This screwed-in head closes a PN16 water valve (24 bar on test) and carries its actuator and flow setting; 100,000 a year. From its shoulder on the neck, upward positive, the neck has a 20.2 mm seal bore to -4.2, for a 17.5 x 1.5 mm O-ring, and M20 x 1 to -13.5, and a cone rises to -14.1. Inside move a 2.95 mm spindle, a 6.8 mm spring standing at -9.5, and a stuffing box with a 10.9 mm piston (lower end at -9.1) and a Tr16 x 3 thread from 1.8 to 9.4, which rises 2.7 mm to an SB 16 snap ring. On top sit an M30 x 1.5 actuator nut, with the end face at 23.5, and a scale ring at 18.5, 24.8 mm across, with 25.6 mm barbs 0.9 mm high and eleven 1.8 mm pegs, 1.2 mm long, on a 10.6 mm radius. A pointer's sprung fingers, 17.1 mm over their barbs at 15.7, must stop after lifting 2 mm.

All these fits share one axis, so I turn the part from brass C360 bar and cut the 11 mm piston bore and the setting thread in one chucking.

The spigot ends at -12 with a 2.5 mm floor, 2.1 mm clear of the raised cone. A 3 mm hole in it guides the spindle close to its load. On test, 24 bar over the 20.2 mm bore lifts the head with 770 N, which the M20 thread takes. A 17.8 mm relief under the shoulder holds the O-ring.

The snap ring's groove is at 12.0 to 13.3 mm. Above it a 16.1 mm throat, with its underside at 17.7 mm, stops the fingers after exactly 2 mm; a 16.7 mm ridge below makes them click.

Six 22 mm spanner flats are milled on the barrel. Three more flats cut the M30 collar and leave only 0.8 mm over the barb groove, and the 0.25 mm deep nick across each flat comes within 0.63 mm of the groove's upper corner, so the actuator should be tightened by hand only.

The part in build123d (millimetres):

```python
"""Bonnet."""

from math import radians, tan
from build123d import *

NECK_Z = 33
NECK_THREAD = 20
NECK_SEAL_D = 20.2
BARREL_D, SPANNER, SPANNER_L = 24, 22, 14
COLLAR_D = 30
COLLAR_Z = 18.4
COLLAR_TOP = 21
COLLAR_FLAT, NICK_Z, NICK_W, NICK_DEPTH = 13.7, 19.8, 0.4, 0.25
LIP_D = 27
LIP_H = 1
BONNET_H = 23.5
SPIGOT_L, FLOOR_T, CENTRING_L, RELIEF_D, RELIEF_W = 12, 2.5, 1.8, 17.8, 2.1
PRESET_D, PRESET_PITCH, PRESET_END, PISTON_D, PISTON_TOP = 16, 3, -0.6, 11, -3.6  # Tr16 x 3, greased
THROAT_D, THROAT_L, CATCH_BORE, CATCH_Z = 16.1, 0.8, 17.4, 14.7  # the throat's underside stops the pointer's lift
CLICK_D, CLICK_Z, CLICK_TOP, CLICK_RAMP = 16.7, 16.1, 16.6, 0.5
CIRCLIP_D = 16.8
CIRCLIP_T = 1.2
CIRCLIP_GROOVE = 1.3
SCALE_D = 25
SCALE_Z = 18.5
SNAP_D = 25.8
SNAP_W = 1
PEGS = 11
PEG_D = 2
PEG_HOLE = 1.5
PEG_R = 10.6
SPINDLE_D = 3
MOST_STROKE = 2.7
RESERVE = 0.4
BOX_SHOULDER = 18.5
PLAY = 0.05
SEAL_CONE = 20
SEAL_LEAD = 1.2
FLOOR_Z = NECK_Z - SPIGOT_L + FLOOR_T
BOX_Z = FLOOR_Z + RESERVE
RELIEF_Z = -CENTRING_L - RELIEF_W
CIRCLIP_TOP = BOX_Z - NECK_Z + BOX_SHOULDER + MOST_STROKE + CIRCLIP_T
PRESET_TOP, THROAT_Z = CIRCLIP_TOP - CIRCLIP_GROOVE, SCALE_Z - THROAT_L


def slope(degrees):
    return tan(radians(degrees))


def land(d, z0, z1, first=0, last=0):
    """Corners of a diameter from z0 up to z1 with its chamfers, which are negative in a bore."""
    r = d / 2
    return [(r - first, z0)] * bool(first) + [(r, z0 + abs(first)), (r, z1 - abs(last))] + [(r - last, z1)] * bool(last)


def mouth(d, z, length):
    """The outer corner of the cone that leads a seal into a bore which ends at z."""
    return d / 2 + abs(length) * slope(SEAL_CONE), z + length


SPIGOT = land(NECK_THREAD, -SPIGOT_L, RELIEF_Z, 0.7)
BARREL = [*land(NECK_SEAL_D - PLAY, -CENTRING_L, 0), *land(BARREL_D, 0, COLLAR_Z - 2.4), (COLLAR_D / 2, COLLAR_Z)]
LIP = [(COLLAR_D / 2, COLLAR_TOP), *land(LIP_D, BONNET_H - LIP_H, BONNET_H, last=0.2)]
BONNET_BORE = [*land(PISTON_D, FLOOR_T - SPIGOT_L, PISTON_TOP), mouth(PISTON_D, PISTON_TOP, SEAL_LEAD),
               *land(PRESET_D - PRESET_PITCH, PISTON_TOP + SEAL_LEAD, PRESET_TOP - 0.8), (THROAT_D / 2, PRESET_TOP)]
CLICK = [(THROAT_D / 2, CIRCLIP_TOP + THROAT_L), *land(CATCH_BORE, CATCH_Z, CLICK_Z - CLICK_RAMP), *land(CLICK_D, CLICK_Z, CLICK_TOP),
         *land(CATCH_BORE, CLICK_TOP + CLICK_RAMP, THROAT_Z), (THROAT_D / 2, THROAT_Z)]
SCALE_SEAT = [*land(THROAT_D, THROAT_Z, SCALE_Z, last=-0.2)[1:], *land(SCALE_D, SCALE_Z, BONNET_H - 0.5), mouth(SCALE_D, BONNET_H - 0.5, 0.5)]


def turned(corners, at=Plane.XY):
    """The solid of a closed profile about the z axis of a plane."""
    with BuildPart() as solid:
        with BuildSketch(Plane.XZ) as section:
            Polygon(*[corner[:2] for corner in corners], align=None)
            for r, z, radius in (corner for corner in corners if len(corner) == 3):
                fillet(section.vertices().sort_by_distance((r, z))[0], radius)
        revolve(axis=Axis.Z)
    return at * solid.part


def core(profile, at=Plane.XY):
    """The solid between an open profile and its axis."""
    ends = [(0, z) for r, z in (profile[-1], profile[0]) if r]
    return turned(profile + ends, at)


with BuildPart() as bonnet:
    add(core(SPIGOT + land(RELIEF_D, RELIEF_Z, -CENTRING_L) + BARREL + LIP))
    add(core(BONNET_BORE + CLICK + SCALE_SEAT), mode=Mode.SUBTRACT)
    add(core(land(PRESET_D, PRESET_END, PRESET_TOP)), mode=Mode.SUBTRACT)
    add(core(land(CIRCLIP_D, PRESET_TOP, CIRCLIP_TOP)), mode=Mode.SUBTRACT)
    add(core(land(SNAP_D, SCALE_Z, SCALE_Z + SNAP_W)), mode=Mode.SUBTRACT)
    Hole(SPINDLE_D / 2)  # guides the spindle close to the cone
    with BuildSketch():
        Circle(COLLAR_D / 2)
        RegularPolygon(SPANNER / 2, 6, major_radius=False, rotation=30, mode=Mode.SUBTRACT)
    extrude(amount=SPANNER_L, mode=Mode.SUBTRACT)
    outward = (Align.MIN, Align.CENTER, Align.MIN)
    with PolarLocations(COLLAR_FLAT, 3, 60):
        Box(3, COLLAR_D, BONNET_H, align=outward, mode=Mode.SUBTRACT)
        with Locations((-NICK_DEPTH, 0, NICK_Z)):
            Box(3, COLLAR_D, NICK_W, align=outward, mode=Mode.SUBTRACT)
    with Locations((0, 0, SCALE_Z)), PolarLocations(PEG_R, PEGS):
        Hole(PEG_D / 2, PEG_HOLE)

result = bonnet.part
```
